Foot for one leg of a light metal hoop that carries a lidar above a vehicle's plastic roof.

- Datum: top of the roof pad, z = 0; x outward from the vehicle's middle, y along the vehicle from the hoop's middle.
- Hoop's leg: aluminium sheet, 3 mm thick and 232 mm wide, leaning in by 30 degrees. Its outer face meets the pad at x = 341.
- A plastic cover leaves room out to x = 365, up to z = 15.
- Two M6 bolts come up through frame and roof at x = 351.2, y = ±20, and end at z = 8. Their heads can be reached only from below.
- Load: 120 N fore and aft, 270 mm above the pad, shared by two feet. It is the arch's 4 kg at 3 g.
- Rain gets under the cover.
- Yearly need: 1,000.

The bolts can only be turned from below, so the foot has to be the nut. It must also weld to an aluminium leg. A small block of 6061-T6 with two M6 threads does both.

It is 10 mm thick. The bolts reach 8 mm into it, or 1.3 times their diameter, which is enough thread in aluminium, and they don't come out at the top.

At 20 mm wide it fills the space from the leg at x = 341 to 361, with the bolts in its middle and the cover clear. At 70 mm long it leaves 15 mm beyond each bolt.

Each foot takes 60 x 270 = 16 N m. Over the 40 mm between the bolts that is about 400 N of pull, little for an M6.

The threaded holes are open at the top, so rain under the cover could run down them, or creep in under the foot, and on through the roof's bolt holes. The block alone doesn't stop it: the foot needs a bead of polyurethane sealant round each hole on its underside, and the bolts go in with sealant on their threads.

The outline is cut by laser from 10 mm plate, with 2 mm corners. The holes are drilled and tapped in a jig, because a laser-cut hole in 10 mm plate is too rough and uneven for a good thread, and the threads are masked when the arch is coated.

The model, in CadQuery:

```python
"""Arch foot, drawn about the middle of its underside, which lies at x = 351.2, y = 0, z = 0 from the brief's datum."""

import cadquery as cq

ARCH_BOLT_PITCH, ARCH_FOOT = 40, (20, 70, 10)
ARCH_BOLT_D = 6

result = (
    cq.Workplane("XY")
    .box(*ARCH_FOOT, centered=(True, True, False))
    .edges("|Z")
    .fillet(2)
    .faces(">Z")
    .workplane(origin=(0, 0, 0))
    .rarray(1, ARCH_BOLT_PITCH, 1, 2)
    .hole(ARCH_BOLT_D)
)
```
